Cover the roller chain between a fork's gearmotor and its cross shaft, so that nobody can reach into it from the outer side. The two shafts are 241.3 mm apart and the chain runs round each at an outer radius of 71.6 mm; the highest turning part ends 57 mm above the flat plate behind. Four posts, 60 mm high with M6 threads in their ends, stand on that plate. It lies behind the motor's end of the guard, save its two corners; round the cross shaft, and behind two thirds of one long side, it is cut away. The fork's wall by the cross shaft lies 12 mm farther back and reaches only 64 mm from the shaft's axis. Seen from the plate, with x from midway between the shafts toward the motor, they are at (0, 22), (0, −22), (192.7, −50) and (170.7, 72). The guard carries only its own weight and the crane's vibration, in a cold store at −30 °C, and must come off for chain service. The run is 100 a year.

At this number a bent tray needs no tooling of its own: one blank of 1.5 mm DC01, laser cut, with four sides folded up and the corners left unwelded.

It measures 411.3 × 170 mm outside. Inside the sheet, that leaves about 12 mm between the chain and the guard at the sides and round both ends.

The floor rests on the posts, 60 mm above the plate and 3 mm clear of the highest turning part. The sides are 60 mm high over the sheet, so their edges stop 1.5 mm short of the plate. The guard then seats on its posts and not on its rim.

Round the cross shaft the guard can't keep fingers out by itself. No plate lies behind the rim there: the gap to the wall is 13.5 mm, past the wall's edge it is open, and the chain runs 12 mm inside. The rim is also open behind along two thirds of one long side, and at both corners by the motor. Deeper sides wouldn't cure this, as the wall's edge lies about 20 mm inside them. The plate's designer is therefore asked to extend the plate to the guard's full outline of 411.3 × 170 mm, so that 1.5 mm is left under the whole rim. It needs a 130 mm hole round the cross shaft, for the bearing housing's 118 mm flange and the 10 mm by which the plate shifts to tension the chain. With the plate 5 mm off its middle, that hole opens 65 + 5 − 64 = 6 mm past the wall's edge. The chain then lies more than the plate's 12 mm behind the slot, where ISO 13857 asks for 10 mm. The guard is drawn for the extended plate, and must not go into service on the shorter one.

Four 6.6 mm holes take M6 screws from outside, so the guard comes off without touching the chain. The end at the cross shaft has no post of its own; the folded sides stiffen it.

The model, in build123d:

```python
"""Chain guard, lying on its floor: z = 0 is the outside of the floor, 61.5 mm above the plate, and z runs toward the plate."""

from build123d import *

ROLLER_CHAIN = dict(pitch=25.4, links=34, roller=15.88, inside=17.02, inner=25.45, pin=8.28, width=36.1, height=21.08, plate=3.1)  # 16B-1
SPROCKET = dict(teeth=15, t=16.2, tips=133.5, hub=70, length=40)
CHAIN_SPAN = (ROLLER_CHAIN["links"] - SPROCKET["teeth"]) / 2 * ROLLER_CHAIN["pitch"]
GUARD_W = 170
GUARD_H = 60
SHEET = 1.5
BEND_R = 1.5
GUARD_L = CHAIN_SPAN + GUARD_W
POST_SPOTS = [(0, -22), (0, 22), (CHAIN_SPAN / 2 + 72, 50), (CHAIN_SPAN / 2 + 50, -72)]  # along and across the chain, from its middle, seen from outside; the guard's own y runs the other way
CLEARANCE = {2.5: 2.9, 4: 4.5, 6: 6.6, 8: 9, 10: 11, 12: 13.5, 16: 17.5}


def trough(plane, across, height):
    """Section of a sheet with two sides bent up; outside sizes."""
    with BuildSketch(plane) as profile:
        with Locations((0, height)):
            RectangleRounded(across, 2 * height, BEND_R + SHEET)
            RectangleRounded(across - 2 * SHEET, 2 * (height - SHEET), BEND_R, mode=Mode.SUBTRACT)
            Rectangle(2 * across, 2 * height, align=(Align.CENTER, Align.MIN), mode=Mode.SUBTRACT)
    return profile.sketch


def tray(length, width, height):
    with BuildPart() as part:
        for plane, across, along in ((Plane.XZ, length, width), (Plane.YZ, width, length)):
            extrude(trough(plane, across, height), amount=along / 2 - BEND_R - SHEET, both=True)
    return part.part


GUARD_SPOTS = [(along, -across) for along, across in POST_SPOTS]

with BuildPart() as guard:
    add(tray(GUARD_L, GUARD_W, GUARD_H))
    with Locations(*GUARD_SPOTS):
        Hole(CLEARANCE[6] / 2)

result = guard.part
```
